One hydraulic ram raises both lift arms of a tractor's hitch. It pushes the right pair, and this shaft turns the left pair with it.

Datum: shaft's middle, x sideways; both sides alike.
- Greased bronze bushes, 45 mm bore, from x = 136 to 169.
- Arm pair: a 10 mm plate with a 45.3 mm hole from x = 169.5, a steel hub 60 mm outside and 51 mm long from 179.5, and a second plate up to 240.5. The hub's bore is yours to define.
- With the ram stalled and all load on the left, 7.2 kN·m passes through the shaft. The ram also pushes across it at x = 205 with 55 kN.
- The pairs stay parallel, can't slide off, and come off for repair.
- Room to x = 260.
- 25 a year.

Torque through a 45 mm bush bore decides this part. The shaft is 42CrMo4, turned, hobbed, then quenched and tempered to 40 HRC, with its 44.85 mm journal ground last.

Each end has an involute spline, 34 teeth of module 1.25. Working flanks 1.125 mm high over about 49 mm of hub, three quarters of them bearing, see about 235 MPa. One key would press far harder.

The hob needs a run-out, so a 41.9 mm neck with 5 mm blends lies under the inner arm plate. It is the weakest section: 7.2e6 / 14,440 = 499 MPa of shear. With 55 kN × 37.5 mm of bending the combined stress is about 910 MPa, against roughly 1,100 for this temper. Untreated bar would yield.

The shaft is 481 mm long, flush with the outer plates. An M12 thread in each end holds a washer that keeps the arms on. Undoing it lets a pair slide off.

The model, in build123d:

```python
"""Rockshaft, drawn about its middle; the brief's x runs along z here."""

from functools import cache
from math import acos, cos, degrees, pi, radians, sin, tan
from build123d import *

LEFT, RIGHT = SIDES = (-1, 1)
SHAFT_D = 45
LUG_T = 10
FIT_PLAY = 0.15
ROCK_MODULE, ROCK_TEETH, ROCK_FLANK_ANGLE, ROCK_SHIFT = 1.25, 34, 20, 0.8  # involute spline JIS D 2001, 45 x 34 x 1.25, for the arm hubs
ROCK_TIP_D, ROCK_ROOT_D, ARM_HUB_BORE = (SHAFT_D - k * ROCK_MODULE for k in (0.2, 2.4, 2))
HITCH_X = 205
ARM_GAP = 51
ARM_IN_X, ARM_OUT_X = HITCH_X - ARM_GAP / 2 - LUG_T, HITCH_X + ARM_GAP / 2 + LUG_T
PITCH = {3: 0.5, 4: 0.7, 5: 0.8, 6: 1, 8: 1.25, 10: 1.5, 12: 1.75, 16: 2, 20: 2.5}
CUT = Mode.SUBTRACT


def turned_by(point, angle, about=(0, 0)):
    """A point of a side view, turned by an angle and laid off from another."""
    c, s = cos(radians(angle)), sin(radians(angle))
    return about[0] + point[0] * c - point[1] * s, about[1] + point[0] * s + point[1] * c


def outline(*corners):
    """A face through corners (x, y), or (x, y, radius) where they are rounded."""
    with BuildSketch() as face:
        Polygon(*[corner[:2] for corner in corners], align=None)
        for x, y, radius in (corner for corner in corners if len(corner) == 3):
            fillet(face.vertices().sort_by_distance((x, y, 0))[0], radius)
    return face.sketch


def half_section(*corners):
    """The half section (radius, z) of a round piece about z."""
    return Plane.XZ * outline(*corners)


def tapped_hole(at, way, d, depth):
    """A blind tapped hole, with room for the tap under its thread and the drill's point."""
    core, deep = (d - PITCH[d]) / 2, depth + 3 * PITCH[d]
    cutter = Solid.revolve(half_section((0, 0), (d / 2, 0), (d / 2, depth), (core, depth), (core, deep), (0, deep + 0.6 * core)).face(), 360, Axis.Z)
    add(Plane(at, z_dir=way).location * cutter, mode=CUT)


ROCKSHAFT_END, ROCKSHAFT_CHAMFER, ROCKSHAFT_THREAD_L = ARM_OUT_X, 2, 24  # the end washers seat on the shaft
ROCK_SPLINE_FROM = ARM_IN_X + LUG_T
ROCK_NECK_D, ROCK_NECK_L, ROCK_NECK_ANGLE, ROCK_NECK_R = ROCK_ROOT_D - 0.1, 12, 30, 5  # the hob's run-out, under the inner arm


def spline_gap(floor_d, play=0):
    """A gap of the rockshaft's spline, on the x axis; narrowed by the play, a tooth of the hub. Its root radii aren't drawn"""
    pitch_d, top_d, pressure = ROCK_MODULE * ROCK_TEETH, SHAFT_D + 1, radians(ROCK_FLANK_ANGLE)
    width = ROCK_MODULE * (pi / 2 - 2 * ROCK_SHIFT * tan(pressure)) - play

    def on_flank(d, side):
        slope = acos(pitch_d * cos(pressure) / d)
        return turned_by((d / 2, 0), side * degrees(width / pitch_d + tan(slope) - slope - tan(pressure) + pressure))

    with BuildSketch() as gap:
        with BuildLine():
            for side in SIDES:
                ThreePointArc(*[on_flank(d, side) for d in (floor_d, (floor_d + top_d) / 2, top_d)])
            for d in (floor_d, top_d):
                RadiusArc(on_flank(d, RIGHT), on_flank(d, LEFT), d / 2)
        make_face()
    return gap.sketch


def rockshaft_section(journal_stock=0, tip_stock=0):
    """The journal in the middle; each side of it a neck, and the end that is splined."""
    journal, neck, tip = (SHAFT_D - FIT_PLAY) / 2 + journal_stock, ROCK_NECK_D / 2, ROCK_TIP_D / 2 + tip_stock
    inner, lead, slope = ROCK_SPLINE_FROM - ROCK_NECK_L, ROCKSHAFT_CHAMFER + tip_stock, tan(radians(ROCK_NECK_ANGLE))
    half = [(0, ROCKSHAFT_END), (tip - lead, ROCKSHAFT_END), (tip, ROCKSHAFT_END - lead), (tip, ROCK_SPLINE_FROM + (tip - neck) / slope),
            (neck, ROCK_SPLINE_FROM, ROCK_NECK_R), (neck, inner, ROCK_NECK_R), (journal, inner - (journal - neck) / slope)]
    return half_section(*half, *[(r, -z, *rest) for r, z, *rest in reversed(half)])


@cache
def make_rockshaft():
    """Quenched and tempered to 40 HRC, and splined at both ends: it bears the stalled ram with all the load on the left link."""
    gap = spline_gap(ROCK_ROOT_D)
    with BuildPart() as shaft:
        revolve(rockshaft_section(), Axis.Z)
        for s in SIDES:
            with BuildSketch(Plane.XY.offset(s * ROCKSHAFT_END)):
                with PolarLocations(0, ROCK_TEETH):
                    add(gap)
            extrude(amount=s * (ARM_IN_X - ROCKSHAFT_END), mode=CUT)
            tapped_hole((0, 0, s * ROCKSHAFT_END), (0, 0, -s), 12, ROCKSHAFT_THREAD_L)
    return shaft.part


result = make_rockshaft()
```
